Each phase of a 24 kV outdoor breaker needs an insulating column that holds a vacuum interrupter above an earthed steel roof and withstands a 125 kV impulse. Measured up from the roof, the rubber-cushioned interrupter is 102 mm in diameter from 394 to 582 mm, with a 25 mm copper stem leaving upward; a 28 mm copper bar leaves rearward at 320 mm, its 48 mm head starting 28 mm from the axis, and outside the column it passes through a ring transformer of 61 mm bore that reaches from 126 to 248 mm from the axis; parts up to 94 mm across are fitted from below and work under the interrupter, and four M10 screws on a 116 mm square come up through the roof, where the joint must keep rain out. A conductor pulls sideways with 500 N at 650 mm, a weatherproof skin will cover the column, and 1800 are needed a year.

Interrupter, bar and threads must sit in one void-free insulator, so epoxy is gelled under pressure round all of them in a steel mould. The wall is 10 mm thick round the interrupter.

The bore is 112 mm at the foot and narrows upward, so that the core can be drawn down. The bar's head would trap that core, so a rib of resin fills the space above it, up to the interrupter.

At the rear the resin becomes a 60 mm spigot, 266 mm from the axis at its end. It carries the transformer and leaves 16 mm of insulation round the bar.

The foot is 164 mm square and 34 mm thick, enough for brass inserts 24 mm deep. A groove for a 120 x 4 O-ring and a recess round each insert seal the roof. The 500 N pull gives 308 N m above the foot; on 85,000 mm³ that is under 4 MPa.

The part in FreeCAD (millimetres):

```python
"""Pole body; z = 209 is the roof, and +y points to the rear."""

import math
import FreeCAD as App
import Part
from FreeCAD import Vector


def corners(width, height):
    return [(u * width / 2, v * height / 2) for u in (-1, 1) for v in (-1, 1)]


EDGE = 0.5
BOX_H = 209
POLE_FOOT, POLE_FOOT_R, POLE_FOOT_EDGE, POLE_FOOT_TOP, POLE_TOP, POLE_DOME = 164, 24, 4, 243, 808, 22
CORE_LOW = 68
CORE_HIGH = 65
WAIST = (470, 590)
SEAM = (0.8, 0.8)  # the ridge that the mould's halves leave down the front
LINE_Z = 529
NECK_R = 36
NECK_END = 126
SKIN, POLE_BORE, POLE_BOLTS, INSERT_D, INSERT_H = 4, 112, 116, 18, 24
SPIGOT_R, SPIGOT_END = 30, 266
BOTTLE_R = 49
BOTTLE_Z = 617
BOTTLE_H = 160
CAP_H = 12
CUSHION = 2
BOTTLE_LOW, BOTTLE_HIGH = BOTTLE_Z - CAP_H, BOTTLE_Z + BOTTLE_H + CAP_H
STEM_D = 25
BAR_D = 28
BAR_START = 28
BAR_END = 306
BAR_FLAT = 9
BAR_HEAD = (48, 20)
BAR_FLAT_END = 50
FORK_START = SPIGOT_END + 2
BAR_KEY = (90, 102, 1.5)  # the groove that keys the bar in the resin: from, to, depth
BAR_RIB = (63, 23, 54, 1)  # the resin over the bar's end, so that the mould's core leaves downward: width, from and to, draft


def outline(points):
    """A polygon; a third number in a point rounds that right-angled corner, or chamfers it if negative."""
    places = [Vector(p[0], p[1], 0) for p in points]
    edges = []
    first = last = None
    for i, corner in enumerate(places):
        edge = points[i][2] if len(points[i]) > 2 else 0
        start = end = corner
        if edge:
            before = (places[i - 1] - corner).normalize() * abs(edge)
            after = (places[(i + 1) % len(places)] - corner).normalize() * abs(edge)
            start, end = corner + before, corner + after
        if last is None:
            first = start
        else:
            edges.append(Part.LineSegment(last, start).toShape())
        if edge > 0:
            middle = corner + (before + after) * (1 - math.sqrt(0.5))
            edges.append(Part.Arc(start, middle, end).toShape())
        elif edge < 0:
            edges.append(Part.LineSegment(start, end).toShape())
        last = end
    edges.append(Part.LineSegment(last, first).toShape())
    return Part.Face(Part.Wire(edges))


def contour(points):
    """Half the section of a round piece, as (radius, z)."""
    return outline(points).rotated(Vector(0, 0, 0), Vector(1, 0, 0), 90)


def oblong(width, height, radius, y, z):
    """A rectangle with rounded corners, centred on (0, y) at height z."""
    u, v = width / 2, height / 2
    face = outline([(-u, -v, radius), (u, -v, radius), (u, v, radius), (-u, v, radius)])
    return face.translated(Vector(0, y, z))


FOOT_INSERTS = corners(POLE_BOLTS, POLE_BOLTS)


def along_line(points):
    """Half the section of something round about the lower terminal, from points (radius, y)."""
    return outline(points).translated(Vector(0, 0, LINE_Z))


POLE_AXIS = (Vector(0, 0, 0), Vector(0, 0, 1))
LINE_AXIS = (Vector(0, 0, LINE_Z), Vector(0, 1, 0))
CAVITY_TOP = BOTTLE_LOW - CUSHION
CUSHION_OUTSIDE = [(BOTTLE_R + CUSHION, CAVITY_TOP), (BOTTLE_R + CUSHION, BOTTLE_HIGH + CUSHION, 6), (STEM_D / 2, BOTTLE_HIGH + CUSHION)]


def pole_solid():
    """The resin's outside."""
    foot = oblong(POLE_FOOT, POLE_FOOT, POLE_FOOT_R, 0, BOX_H).extrude(Vector(0, 0, POLE_FOOT_TOP - BOX_H))
    foot = foot.makeFillet(POLE_FOOT_EDGE, [e for e in foot.Edges if e.CenterOfMass.z > POLE_FOOT_TOP - 0.01])
    shaft = contour([(0, BOX_H), (CORE_LOW - SKIN, BOX_H), (CORE_LOW - SKIN, WAIST[1] - 6), (CORE_HIGH - SKIN, WAIST[1]),
                     (CORE_HIGH - SKIN, POLE_TOP - SKIN, POLE_DOME - SKIN), (0, POLE_TOP - SKIN)]).revolve(*POLE_AXIS, 360)
    neck = along_line([(0, 0), (NECK_R - 3, 0), (NECK_R - 3, NECK_END), (SPIGOT_R, NECK_END),
                       (SPIGOT_R, SPIGOT_END, 2), (0, SPIGOT_END)]).revolve(*LINE_AXIS, 360)
    return foot.fuse(shaft).fuse(neck).removeSplitter()


def foot_insert_blank():
    r = INSERT_D / 2
    return contour([(0, 0), (r, 0), (r, 10), (r - 1.5, 10), (r - 1.5, 15), (r, 15), (r, INSERT_H), (0, INSERT_H)]).revolve(*POLE_AXIS, 360)


def lower_terminal_blank():
    r, (start, end, depth), head, neck = BAR_D / 2, BAR_KEY, BAR_HEAD[0] / 2, BAR_START + BAR_HEAD[1]
    bar = along_line([(0, BAR_START), (head, BAR_START, -1), (head, neck, -1), (r, neck), (r, start), (r - depth, start + 2), (r - depth, end - 2), (r, end),
                      (r, FORK_START), (r - EDGE, FORK_START + 1), (r - EDGE, BAR_END, -1), (0, BAR_END)]).revolve(*LINE_AXIS, 360)
    flat = Part.makeBox(BAR_HEAD[0], 2 * BAR_FLAT_END, BAR_D, Vector(-head, -BAR_FLAT_END, LINE_Z - BAR_FLAT - BAR_D))
    return bar.cut(flat)


width, near, far, draft = BAR_RIB
body = pole_solid()
seam = Part.makeBox(SEAM[0], SEAM[1], POLE_FOOT_TOP - POLE_FOOT_EDGE - BOX_H,
                    Vector(-SEAM[0] / 2, -POLE_FOOT / 2 - SEAM[1] / 2, BOX_H))
body = body.fuse(seam).removeSplitter()

cavity = contour([(0, BOX_H), (POLE_BORE / 2, BOX_H), (POLE_BORE / 2 - 2.3, WAIST[0]), (BOTTLE_R + 0.5, CAVITY_TOP), *CUSHION_OUTSIDE,
                  (STEM_D / 2, POLE_TOP), (0, POLE_TOP)]).revolve(*POLE_AXIS, 360)
body = body.cut(cavity)

rib_low = LINE_Z - BAR_FLAT + 1
inset = (CAVITY_TOP - rib_low) * math.tan(math.radians(draft))
rib = Part.makeLoft([oblong(width, far - near, 5, (far + near) / 2, CAVITY_TOP).OuterWire,
                     oblong(width - 2 * inset, far - near - 2 * inset, 5 - inset, (far + near) / 2, rib_low).OuterWire], True, True)
body = body.fuse(rib).removeSplitter()

body = body.cut(lower_terminal_blank())
for u, v in FOOT_INSERTS:
    body = body.cut(foot_insert_blank().translated(Vector(u, v, BOX_H)))
groove = Part.makeCylinder(131 / 2, 3.1, Vector(0, 0, BOX_H)).cut(Part.makeCylinder(120.5 / 2, 3.1, Vector(0, 0, BOX_H)))
body = body.cut(groove)  # groove for the O-ring 120 x 4
for u, v in FOOT_INSERTS:
    body = body.cut(Part.makeCylinder((INSERT_D + 6) / 2, 1.55, Vector(u, v, BOX_H)))  # room for an O-ring 18 x 2 round each bolt

result = body.removeSplitter()
Part.show(result)
```
